- Joins a prosthetic knee's aluminium head to the socket adapter above it.
- Datum: top of the head's dome, on the pyramid's axis.
- Above: standard male pyramid, 10.2 mm high, 19.5 mm over corners, 12.4 mm neck, 14° flanks. The adapter's four set screws bear on the flanks and pull upward. Its cup rests on the head's dome, 24 mm in radius, which takes the downward load.
- Below: a 17.6 mm square hole with 5 mm corner radii runs 17.8 mm down to the flat roof of a round pocket. The pocket is 25 mm across and centred 2.5 mm ahead of the axis. The part goes in from there.
- Loads: 2,240 N straight down; or 2,013 N down, 47.5 mm ahead and 35 mm to the side; 50 N m of twist; or 200 N m of fore-and-aft bending, when the wearer sits back on the heel against the knee's flexion stop.
- Sweat and rain.
- 500 a year.

The neck decides the material. With its 2 mm blend it is 13.5 mm square at the narrowest. If it took the whole offset load, bending would be 2,013 × (47.5 + 35) / 412 mm³ = 403 MPa, plus 11 MPa of compression. Sitting back on the heel asks more: 200,000 N mm / 412 mm³ = 485 MPa. Tempered 420 stainless, with 600 MPa yield, holds both; soft free-machining stainless would not.

The piece is turned from bar, then its shank and four flanks are milled. The shank is 17.64 mm square, a 0.04 mm press in the hole, so the square form carries the twist rather than friction alone. A flange 24.4 mm across and 2.5 mm thick bears on the pocket's roof, so the set screws draw the joint tighter and no retaining screw is needed. As the pocket is off centre, the flange is trimmed to 9.9 mm behind the axis. The surface is polished.

CAD program (CadQuery, mm):

```python
"""Pyramid."""

import math
import cadquery as cq

RUN = 0.05
HEAD_X = 24.5
DOME_TOP = 180.3
POCKET_X, POCKET_D, POCKET_Z = 27, 25, 162.5
SPIGOT, SPIGOT_CORNER, SPIGOT_PRESS = 17.6, 5, 0.04  # the pyramid is pressed in from below; its shank is square, against the leg's twist
SPIGOT_L, PYRAMID_FLANGE_D, PYRAMID_FLANGE_T = DOME_TOP - POCKET_Z, 24.4, 2.5  # the adapter's screws draw its flange against the pocket's roof
PYRAMID_D, PYRAMID_H, PYRAMID_NECK, PYRAMID_FOOT, PYRAMID_FLANK = 19.5, 10.2, 12.4, 0.8, 14  # standard male pyramid
PYRAMID_FOOT_D, PYRAMID_EDGE, PYRAMID_BLEND = 18, 1.5, 2


def pyramid_body():
    """The shank and the pyramid's head, turned about z."""
    r, foot, shank = PYRAMID_D / 2, PYRAMID_FOOT_D / 2, 0.6 * SPIGOT
    return (
        cq.Workplane("XZ")
        .moveTo(0, -SPIGOT_L)
        .lineTo(shank, -SPIGOT_L)
        .lineTo(shank, -1)
        .lineTo(shank - 1, 0)
        .lineTo(foot, 0)
        .lineTo(foot, PYRAMID_FOOT)
        .lineTo(r, PYRAMID_H / 2)
        .lineTo(r, PYRAMID_H - PYRAMID_EDGE)
        .tangentArcPoint((r - PYRAMID_EDGE, PYRAMID_H), relative=False)
        .lineTo(0, PYRAMID_H)
        .close()
        .revolve(360, (0, 0), (0, 1))
    )


def spigot(size, height):
    """The square shank with its rounded corners."""
    return (
        cq.Workplane("XY", origin=(0, 0, -SPIGOT_L))
        .rect(size, size)
        .extrude(height)
        .edges("|Z")
        .fillet(SPIGOT_CORNER + (size - SPIGOT) / 2)
    )


def pyramid_flange():
    """The pyramid's flange, trimmed to the head's pocket."""
    plane = cq.Workplane("XY", origin=(0, 0, -SPIGOT_L - PYRAMID_FLANGE_T))
    pocket = plane.center(POCKET_X - HEAD_X, 0).circle(POCKET_D / 2 - 2 * RUN).extrude(PYRAMID_FLANGE_T)
    return (
        cq.Workplane("XY", origin=(0, 0, -SPIGOT_L - PYRAMID_FLANGE_T))
        .circle(PYRAMID_FLANGE_D / 2)
        .extrude(PYRAMID_FLANGE_T)
        .intersect(pocket)
    )


neck, top = PYRAMID_NECK / 2, PYRAMID_FOOT + PYRAMID_H
flank = (
    cq.Workplane("XZ")
    .polyline([
        (neck, PYRAMID_FOOT),
        (15, PYRAMID_FOOT),
        (15, top),
        (neck + PYRAMID_H * math.tan(math.radians(PYRAMID_FLANK)), top),
    ])
    .close()
    .extrude(15, both=True)
    .edges("|Y")
    .edges("<X")
    .fillet(PYRAMID_BLEND)
)

pyramid = pyramid_body().intersect(spigot(SPIGOT + SPIGOT_PRESS, SPIGOT_L + top))
for angle in range(0, 360, 90):  # four flanks for the adapter's set screws
    pyramid = pyramid.cut(flank.rotate((0, 0, 0), (0, 0, 1), angle))

result = pyramid.union(pyramid_flange())
```
